The body of a benchtop machine needs its left side and the left half of its back closed. Datum: the body's front left outer corner, z from the floor plate's underside.

- Frame faces lie at x 2 and y 252; the corner between them is rounded to a radius of 2.5.
- M3 threads in the floor plate at z 5: left side y 25 and 222, back x 36. One more in the deck's back edge: x 36, z 99.5.
- The deck's top is at z 104, and the cover ends flush with it.
- The floor plate stands on a base, whose top is at z 0. An ear of it reaches out past the body's left side from about y 180 to 249.
- A steel end panel wraps the front corner as far as y 19, up to z 94.5. Above it the deck's side is still bare and has to be covered to the front.
- A second cover closes the rest of the back, from x 77.25.
- It comes off for service and gets knocked in transport. No screw head may stand out.
- 300 a year.

One bend does the job: an L of 5052 sheet, 2 mm thick, laser-cut, bent at the rear corner and painted. The outer faces then lie on the body's skin, at x 0 and y 254.

The front edge stops at y 19.5, half a millimetre behind the steel panel. Over that panel a strip 9 mm high runs on to the front, from z 95 to 104, and hides the deck's side. It belongs to the same blank, so it costs no extra piece or screw. At the back the sheet ends at x 76.75, again half a millimetre from its neighbour.

Four M3 screws hold it, three low and one high at the back. They are countersunk over 4 mm holes, which leaves a land 0.6 mm thick under each head in the 2 mm sheet; 1.5 mm sheet would keep only 0.1 mm. With the screws out, the cover comes straight off, and the other one can stay on.

The lower edge lies at z 0.5, half a millimetre above the base. At z 0 it would have no gap to the base's ear, and the paint alone would make them foul. The floor plate closes the gap from behind.

The part in build123d (millimetres):

```python
"""Left cover. Its top strip runs on over the end panel's return, flush with the deck."""

import math
from build123d import *

WIDTH, LENGTH = 154, 254
FRONT, CUT_ANGLE = 108, 55  # width of the end face, and the angle of the cut corner to it
SHEET = 2
BEND_R = 2
SEAM = 0.5  # gap between neighbouring covers, and from this one to the base below
LOWER_T, BASE_GAP, UPPER_T = 10, 6, 8
FLOOR_T = 10
POST_H = 85
DECK_T = 9
Z_UPPER = LOWER_T + BASE_GAP
Z_FLOOR = Z_UPPER + UPPER_T
Z_INSIDE = Z_FLOOR + FLOOR_T
Z_DECK = Z_INSIDE + POST_H
Z_SLOT = Z_DECK + DECK_T
CLEAR = {2: 2.4, 3: 3.4, 4: 4.5, 5: 5.5, 6: 6.6}
FLAT_HEAD = {3: (6.72, 2), 4: (8.96, 2.5)}  # ISO 10642: head, key
SHEET_HOLE = 4  # under an M3 countersink in sheet, so that a land is left


def plan(inset, front_r, back_r, width=WIDTH, play=0):
    """The five corners (x, y, radius) of the body's plan, set in from its skin; the end face and the cut corner lie further in by the play."""
    fore = inset + play
    front = FRONT - fore * math.tan(math.radians(CUT_ANGLE / 2))
    side = fore + (width - inset - front) * math.tan(math.radians(CUT_ANGLE))
    return [(inset, fore, front_r), (front, fore, front_r), (width - inset, side, front_r), (width - inset, LENGTH - inset, back_r), (inset, LENGTH - inset, back_r)]


def rectangle(x0, y0, x1, y1, r):
    return [(x0, y0, r), (x1, y0, r), (x1, y1, r), (x0, y1, r)]


LEFT = (-1, 0, 0)
AFT = (0, 1, 0)
UP = (0, 0, 1)
LEFT_RETURN = 19
LOW_SCREW = FLOOR_T / 2
COVER_H = Z_SLOT - Z_FLOOR
LEFT_COVER_SCREWS = [25, 222]
BACK_SCREW_X, BACK_SCREWS = 36, [LOW_SCREW, COVER_H - DECK_T / 2]
LEFT_SCREWS = [((0, y, Z_FLOOR + LOW_SCREW), LEFT) for y in LEFT_COVER_SCREWS] + [((BACK_SCREW_X, LENGTH, Z_FLOOR + z), AFT) for z in BACK_SCREWS]
UNDER = (Align.CENTER, Align.CENTER, Align.MAX)


def outline(corners):
    """A face through corners (x, y, radius)."""
    with BuildSketch() as sketch:
        Polygon(*[c[:2] for c in corners], align=None)
        for x, y, r in corners:
            if r:
                fillet(sketch.vertices().sort_by_distance((x, y, 0))[0], r)
    return sketch.sketch


def slab(corners, z0, z1, mode=Mode.ADD):
    extrude(Pos(0, 0, z0) * outline(corners), z1 - z0, dir=UP, mode=mode)


def facing(point, way):
    return Plane(point, z_dir=way).location


def sideways(holes, z=0):
    return [facing((p[0], p[1], p[2] - z), n) for p, n in holes]


def drill(places, d, depth):
    with Locations(*places):
        Cylinder(d / 2, depth, align=UNDER, mode=Mode.SUBTRACT)


def countersink(places, size, depth, hole=None):
    head, hole = FLAT_HEAD[size][0], hole or CLEAR[size]
    drill(places, hole, depth)
    with Locations(*places):
        Cone(hole / 2, head / 2, (head - hole) / 2, align=UNDER, mode=Mode.SUBTRACT)


def wall(bend_r, height, width=WIDTH):
    """A sheet wall all round the plan."""
    slab(plan(0, bend_r + SHEET, BEND_R + SHEET, width), 0, height)
    slab(plan(SHEET, bend_r, BEND_R, width), 0, height, Mode.SUBTRACT)


with BuildPart() as cover:
    wall(BEND_R, COVER_H)
    slab(rectangle(0, LEFT_RETURN + SEAM, (WIDTH - SEAM) / 2, LENGTH, 0), SEAM, COVER_H, Mode.INTERSECT)
    slab(rectangle(0, 0, SHEET, LEFT_RETURN + SEAM, 0), COVER_H - DECK_T, COVER_H)
    countersink(sideways(LEFT_SCREWS, Z_FLOOR), 3, SHEET, SHEET_HOLE)

result = cover.part
```
